A drone's battery plugs into an XT60E-M panel socket, and this part holds that socket above the craft's roof. Take the roof's top as z = 0 and the craft's centre as origin, with the nose toward -Y. The front face of the socket's ears sits at y = -86.6, z = 23, turned up and 35 degrees forward. Its keyed body is 15.4 x 8.2 mm, with M2.5 threads 20.5 mm apart in ears 27 mm wide, and its thick leads go down through the roof at y = -77.5.

The roof has M3 bolt holes at (±11, -55.7) and a pocket 10.4 x 3.4 mm midway between them. Walls stand 28.4 mm apart on either side of the socket. Allow 60 N of push or pull along the plug. The socket runs hot at high current. Quantity: 500 a year.

Heat at the contacts decides for ASA. The direction of the plug's force decides how it is printed: on its side and solid, so that push and pull run along the layers.

The socket sits behind a 2.4 mm panel with a keyed cut-out. A 4 mm back runs down behind it, parallel to the plug's axis, and leaves the way to the roof free for the leads. Panel and back are 27 mm wide, which fits between the walls.

The back ends in a foot, 32 mm wide and 4 mm thick, under the two bolts. When the plug is pulled, about 49 N act upward 16 mm ahead of the bolts. That is 0.8 N m, or about 12 MPa in the foot, across its two holes. A tenon, 10 x 3 x 1.6 mm, drops into the roof's pocket and locates the bracket.

The model, in build123d:

```python
"""Inlet bracket. Drawn in the craft's own plan, with z = 0 on the roof."""

import math
from build123d import *

SPAN = 175  # centre to each row of motors, and motor to motor along a row
DECK_Z = 83  # the frame's level top above the floor
ROOF_T = 4  # the centre body over the spine
ROOF_Z = DECK_Z + ROOF_T
FIT = 0.2  # printed and moulded fits, a side
LEAD_IN = 0.5
M25_CLEAR = 2.9
M3_COARSE = 3.6
SPINE_RIB_X = 11
ARM_ANGLE = 40
ARM_OFFSET = 14
XT60_W = 15.4
XT60_T = 8.2
XT60_SCREWS = 20.5
XT60_EARS = 27
PANEL_Y, PANEL_Z, PANEL_TILT, PANEL_ENDS, PANEL_T = -88, 112, 35, (-7.5, 4.6), 2.4
PANEL = Pos(0, PANEL_Y, PANEL_Z) * Rot(X=PANEL_TILT)
BRACKET_W, BRACKET_BACK = XT60_EARS, 4  # its back runs down behind the inlet, along the plug's push
BRACKET_LIP, BRACKET_R = (2.5, 1.2), 0.8  # the panel thickens above the screws' heads: from where, and by how much
BRACKET_FOOT, BRACKET_TENON = (32, 7, 4), (10, 3, 1.6)  # width, length behind the bolts and thickness; the tenon drops into the roof
HANG = (Align.CENTER, Align.CENTER, Align.MAX)
QUADRANTS = [(-1, -1), (1, -1), (-1, 1), (1, 1)]


def sin(degrees):
    return math.sin(math.radians(degrees))


def cos(degrees):
    return math.cos(math.radians(degrees))


def arm_edge_y(x, n):
    """Where the rear right arm's line n crosses x."""
    return SPAN + (x - SPAN) * sin(ARM_ANGLE) / cos(ARM_ANGLE) + n / cos(ARM_ANGLE)


def four(point):
    return [(sx * point[0], sy * point[1]) for sx, sy in QUADRANTS]


def shape(points):
    """The corners of a polygon, put in anticlockwise order."""
    area = sum(a[0] * b[1] - a[1] * b[0] for a, b in zip(points, [*points[1:], points[0]]))
    return points if area > 0 else points[::-1]


BODY_SCREWS = four((SPINE_RIB_X, arm_edge_y(SPINE_RIB_X, ARM_OFFSET)))
BRACKET_BOLTS, BRACKET_Y = BODY_SCREWS[:2], BODY_SCREWS[0][1]  # the front two also hold the inlet's bracket


def xt60_plan(width, thick):
    """The keyed section of an XT60: two corners are cut off."""
    w, t = width / 2, thick / 2
    return [(-w, -t), (w - 0.6 * t, -t), (w, -0.4 * t), (w, 0.4 * t), (w - 0.6 * t, t), (-w, t)]


level, (low, back), (foot_w, tail, foot_t), (lip_from, lip) = Pos(Z=-ROOF_Z), PANEL_ENDS, BRACKET_FOOT, BRACKET_LIP
on_panel = lambda v, w: tuple((level * PANEL * Pos(0, v, w)).position)[1:]
down_to = lambda v, z: on_panel(v, (z - on_panel(v, 0)[1]) / cos(PANEL_TILT))
panel = [on_panel(*p) for p in ((back, -PANEL_T), (low, -PANEL_T), (low, 0), (lip_from, 0), (lip_from + lip, lip), (back + BRACKET_BACK, lip))]
toe, heel = down_to(back, 0), down_to(back + BRACKET_BACK, foot_t)
with BuildPart() as bracket:
    with BuildSketch(Plane.YZ) as side:
        Polygon(*shape([*panel, heel, (BRACKET_Y, foot_t), (BRACKET_Y, 0), toe]), align=None)
        fillet([side.vertices().sort_by_distance(panel[k])[0] for k in (0, 2, -1)], BRACKET_R)
    extrude(amount=BRACKET_W / 2, both=True)
    with Locations((0, toe[0])):  # foot
        Box(foot_w, BRACKET_Y + tail - toe[0], foot_t, align=(Align.CENTER, Align.MIN, Align.MIN))
    with Locations((0, BRACKET_Y)):
        Box(*BRACKET_TENON, align=HANG)
    chamfer(bracket.faces().sort_by(Axis.Z)[0].edges(), LEAD_IN)
    with Locations(*[(*p, foot_t) for p in BRACKET_BOLTS]):
        Hole(M3_COARSE / 2, foot_t)
    with BuildSketch(Plane(level * PANEL)):  # cut-out for the XT60E-M inlet
        Polygon(*xt60_plan(XT60_W + 2 * FIT, XT60_T + 2 * FIT), align=None)
        with GridLocations(XT60_SCREWS, 1, 2, 1):
            Circle(M25_CLEAR / 2)
    extrude(amount=2 * PANEL_T, both=True, mode=Mode.SUBTRACT)

result = bracket.part
```
